A robot joint's frameless motor needs a case that also holds the rear rotor bearing and a brake.

- Datum: the front shield's mounting face, on the motor axis; z runs to the rear.
- Front shield: 68.96 mm register, 3 mm high; four M2.5 threads on 74.5 mm at 45°.
- Stator: 60 mm across, core from z = 8 to 24. Windings, 57 mm across, end at z = 28.5 at most. Three leads come out at −22°.
- Rear bearing 20 × 32 × 7 mm from z = 27.5, free to slide, with a wave spring of 50 N behind it, 1.5 mm high when fitted.
- Brake: 50 mm across, mounted at z = 37 by three M2.5 screws on 43 mm at 60°, 180° and 300°.
- Torques: 1.5 N m from the motor, 1 N m from the brake.
- Motor heat must pass outward.
- Nothing outside 80 mm diameter.
- 900 a year.

Stator and rear bearing have to run true to the front shield, so their bores are turned together with the register. 6061 leads the motor's heat away and is ample for torques this small.

The stator is bonded into a 60.06 mm bore, which leaves a thin, even film of adhesive. Its core stops against a 1 mm step, and that step sets its position lengthwise. The wall around it is about 2.5 mm.

At the front a flange 80 mm across and 5.5 mm thick carries the four screws outside the 65 mm body. At the rear the wall is 8 mm thick, enough for the spring and most of the bearing's width. A lip 1 mm thick backs the spring, and the bearing's seat has 0.025 mm of play, so the spring can push it forward. The same wall gives the brake screws their thread.

A 10 mm hole at −22° lets the leads out. It breaks through the side of the body and so leaves an open notch.

The model, in FreeCAD:

```python
"""Large stator cup.

make_stator_cup counts z from the joint's seam: the front shield's mounting face, the brief's datum, is at z = 49.5 there.
The result is placed as in the whole robot: its axis at x = 36, y = 50, that face at z = 325.5, and turned by -96 degrees about z.
"""

import math
import FreeCAD as App
import Part
from FreeCAD import Vector

CLEAR = {2.5: 2.9}


def polar(radius, angle):
    return (radius * math.cos(math.radians(angle)), radius * math.sin(math.radians(angle)))


def circle_of(pcd, count, start=0):
    return [polar(pcd / 2, start + k * 360 / count) for k in range(count)]


def broken(profile):
    """Corners of a turned profile that is given as (diameter, z) or (diameter, z, chamfer)."""
    points, out = [Vector(p[0] / 2, 0, p[1]) for p in profile], []
    for k, p in enumerate(profile):
        here = points[k]
        near = (points[k - 1], points[(k + 1) % len(points)])
        out += [here + (n - here).normalize() * p[2] for n in near] if len(p) > 2 else [here]
    return out


def section(profile):
    """The half section of a turned piece, to be revolved about Z."""
    points = broken(profile)
    return Part.Face(Part.makePolygon(points + [points[0]]))


WALL = 4
Z_HUB = 19
GLUE = 0.06
RING_PLAY = 0.025
SPRING_H = 1.5
REGISTER = 3
CUP_FLANGE = 5.5
LEAD_ANGLE = -22
LEAD_HOLE = 10

housing_d = 90
cup = (32, 4, 24, 21)  # flexspline: boss diameter, boss height, bolt circle, free length
spline = (70, 7.5, 62, 12)  # circular spline: outside, width, bolt circle, screws
ball = (20, 32, 7)  # rotor bearings: bore, outside, width
motor = (60, 43, 33, 16, 4.5)  # stator outside, stator bore, rotor bore, stack, end winding
brake = (50, 11)  # outside, length

bore = housing_d - 2 * WALL
cup_d = motor[0] + 5
cup_pcd = max(cup_d + 5.5, spline[0] + 4.5)
register_d = cup_pcd - 5.5
shield_d = bore - 2
z_spline = Z_HUB + cup[3]
z_gear = z_spline + spline[1]
z_flange = z_gear + 2
z_register = z_flange + REGISTER
z_stack = z_register + 0.5 + motor[4]
z_stack_end = z_stack + motor[3]
z_wound = z_stack_end + motor[4]
z_rear = z_wound - 1
z_spring = z_rear + ball[2]
z_back = z_spring + SPRING_H + 1


def stator_cup_profile():
    d, seat = motor[0] + GLUE, ball[1] + RING_PLAY
    return [
        (register_d, z_flange, 0.3),
        (shield_d, z_flange, 0.3),
        (shield_d, z_flange + CUP_FLANGE, 0.3),
        (cup_d, z_flange + CUP_FLANGE),
        (cup_d, z_back, 1),
        (seat - 4, z_back),
        (seat - 4, z_back - 1),
        (seat, z_back - 1),
        (seat, z_wound + 0.5, 0.4),
        (d - 2, z_wound + 0.5),
        (d - 2, z_stack_end),
        (d, z_stack_end),
        (d, z_register + 0.3, 0.3),
        (register_d, z_register + 0.3),
    ]


def stator_cup_holes():
    wall = z_back - z_wound - 0.5
    holes = [Part.makeCylinder(CLEAR[2.5] / 2, CUP_FLANGE + 2, Vector(x, y, z_flange - 1)) for x, y in circle_of(cup_pcd, 4, 45)]
    holes += [Part.makeCylinder(2.5 / 2, wall + 2, Vector(x, y, z_back - wall - 1)) for x, y in circle_of(brake[0] - 7, 3, 60)]
    return holes


def make_stator_cup():
    body = section(stator_cup_profile()).revolve(Vector(0, 0, 0), Vector(0, 0, 1), 360)
    x, y = polar(motor[0] / 2 - 1, LEAD_ANGLE)
    lead = Part.makeCylinder(LEAD_HOLE / 2, 15, Vector(x, y, z_rear))
    return body.cut(stator_cup_holes() + [lead])


result = make_stator_cup()
result.Placement = App.Placement(Vector(36, 50, 325.5 - z_flange), App.Rotation(Vector(0, 0, 1), -96))
Part.show(result)
```
